A crawler-mounted crusher runs on two hollow track beams. This part closes the front end of a beam, where the plate that carries the travel drive goes in. Heights are from the ground, sideways distances from the beam's middle.
- Beam: open below, walls 12 mm thick. Its outer sides stand at ±190 mm from 275 to 570 high, and its roof slopes up to a ridge at 660. These three corners are rounded to 48 mm outside.
- Drive plate: upright, 25 mm thick, with its middle 127.5 mm toward the machine's centre. It runs 400 mm on into the beam, between 275 and 552 high, and is to be joined to this part.
- Drive shroud: a hoop of 16 mm plate round the travel motor, welded to the drive plate's face toward the machine's centre. Its two legs run on along the beam's side wall there, and are welded to it.
- The sprocket turns in the beam's middle plane. The chain pulls it toward the beam with up to 137 kN, when the recoil spring is fully squeezed (597 N/mm × 230 mm).
- Mud, stones and rain.
- 80 a year; one shape for both beams.

The beam needs an end that also steadies the drive plate. The chain pulls 127.5 mm beside that plate: 137 kN × 0.1275 m = 17.5 kN·m, which tries to swing it sideways. The drive plate can't take that alone: where it enters, it would see 17.5 kN·m / (277 × 25² / 6 mm³) = 606 MPa, and S355 yields at about 345 MPa. The shroud makes a box of it and leads the load on into the beam's side wall. The end's share is to hold the plate in its place at the entry. So the end is a full plate across the beam, welded to the walls and to the drive plate where it enters.

It is thermally cut from 20 mm S355, which welds readily to the beam. A flat outline needs no tooling at 80 a year.

The outline follows the beam's outside, with the same 48 mm corners. A slot 26 mm wide, open at the bottom, lets the drive plate through with 0.5 mm of play on each side and above. If the slot were missing, the drive plate would have to stop at the end face and lose its 400 mm of hold inside the beam. About 50 mm of plate remains beside the slot and at least 40 mm above it, so the piece stays whole for handling and welding.

The model, in CadQuery:

```python
"""Beam end."""

import math
import cadquery as cq


def about(half, middle=0):
    return (middle - half, middle + half)


SHOE_HEIGHT = 80
LINK_PITCH = 190
SPROCKET_TEETH = 21
SPROCKET_R = LINK_PITCH / 2 / math.sin(2 * math.pi / SPROCKET_TEETH)
SPROCKET = (-1780, SHOE_HEIGHT + SPROCKET_R)
BEAM_HALF = 190
BEAM_FOOT = 275
BEAM_EAVES = 570
BEAM_RIDGE = 660
BEAM_LINE = [(-BEAM_HALF, BEAM_FOOT), (-BEAM_HALF, BEAM_EAVES), (0, BEAM_RIDGE), (BEAM_HALF, BEAM_EAVES), (BEAM_HALF, BEAM_FOOT)]
BEAM_CORNER_R = 48
BEAM_END_T = 20
DRIVE_PLATE_Y = 127.5
DRIVE_PLATE_T = 25
DRIVE_NECK = 150
BEAM_END_SLOT = (*about(DRIVE_PLATE_T / 2 + 0.5, DRIVE_PLATE_Y), BEAM_FOOT, SPROCKET[1] + DRIVE_NECK + 0.5)

u0, u1, v0, v1 = BEAM_END_SLOT
slot = (
    cq.Workplane("YZ")
    .moveTo(u0, v0)
    .rect(u1 - u0, v1 - v0, centered=False)
    .extrude(BEAM_END_T, both=True)
)

result = (
    cq.Workplane("YZ")
    .polyline(BEAM_LINE)
    .close()
    .extrude(BEAM_END_T / 2, both=True)
    .edges("|X and (not <Z)")  # eaves and ridge
    .fillet(BEAM_CORNER_R)
    .cut(slot)
)
```
